When our switch snaps, a sliding contact carrier of just under 2 kg lands at about 1 m/s on polyurethane cushions. We need the posts behind those cushions, two at each end of the stroke. That is 1 J. The cushions are 8 mm thick, of 90 Shore A with a modulus of about 30 MPa, so if the carrier pressed on their whole faces, the two that are hit together would push back with 3.6 kN per mm, stop it in 0.75 mm and peak at 2.7 kN, or 1.35 kN a post. Its edge is only 5 mm thick and sinks in further, which lowers the peak; the posts must bear 1.35 kN each all the same.

The posts stand between a 6 mm base and a 5 mm front plate, nominally 125 mm apart but up to 0.6 mm closer, because bent walls set the distance. Both plates can have openings cut anywhere.

Each post carries two glued cushions, 30 mm wide and 16 mm high, centred 28 and 112 mm above the base and 39 mm to the side of the slide's centre line. The 36 mm wide slide passes between one pair. Behind the cushions there is 10.5 mm before the switch's case.

Indoor, 55 °C, 2,400 a year.

The job is a stiff, flat back for two cushions that goes in without screws. A strip of S355 with a tenon at each end does it: the two plates trap it when they are bolted together.

- Width 36 mm gives the 30 mm cushions a 3 mm margin for glue on each side and clears the slide by 3 mm.
- Thickness 6 mm leaves 4.5 mm to the switch's case. With 1,350 N at 28 mm from one end, the bending moment is 1,350 N x 28 x 97 / 125 = 29.3 N m, and over a section modulus of 216 mm³ that makes 136 MPa, well under the 355 MPa at which S355 yields.
- The body is 124.4 mm long, so even the closest plates don't squeeze it.
- The tenons are 16 mm wide and 5 mm long, so they don't stand out of either plate.

The whole shape lies in one plane, so laser cutting makes it with no tool to pay for. Tumbling takes off the burr and zinc protects it from rust.

CAD program (build123d, mm):

```python
"""Stop post, drawn lying down: y is the height above the base. Trapped by its tenons between base and front plate. A pair at each end of the stroke carries the cushions."""

from build123d import *

CHEEK_H = 125
SPINDLE_PLAY = 0.3  # at each end, for the scatter of the bent walls
STOP_POST_W = 36
STOP_POST_T = 6
STOP_POST_TENON = (16, 5)
STOP_POST_L = CHEEK_H - 2 * SPINDLE_PLAY


def span(x0, x1, y0, y1, radius=0, mode=Mode.ADD):
    """A rectangle in the open sketch, by its edges."""
    with Locations(((x0 + x1) / 2, (y0 + y1) / 2)):
        if radius:
            RectangleRounded(abs(x1 - x0), abs(y1 - y0), radius, mode=mode)
        else:
            Rectangle(abs(x1 - x0), abs(y1 - y0), mode=mode)


width, length = STOP_POST_TENON
with BuildPart() as post:
    with BuildSketch():
        span(-STOP_POST_W / 2, STOP_POST_W / 2, 0, STOP_POST_L, 1)
        span(-width / 2, width / 2, -length, STOP_POST_L + length, 1.5)
    extrude(amount=STOP_POST_T / 2, both=True)

result = post.part
```
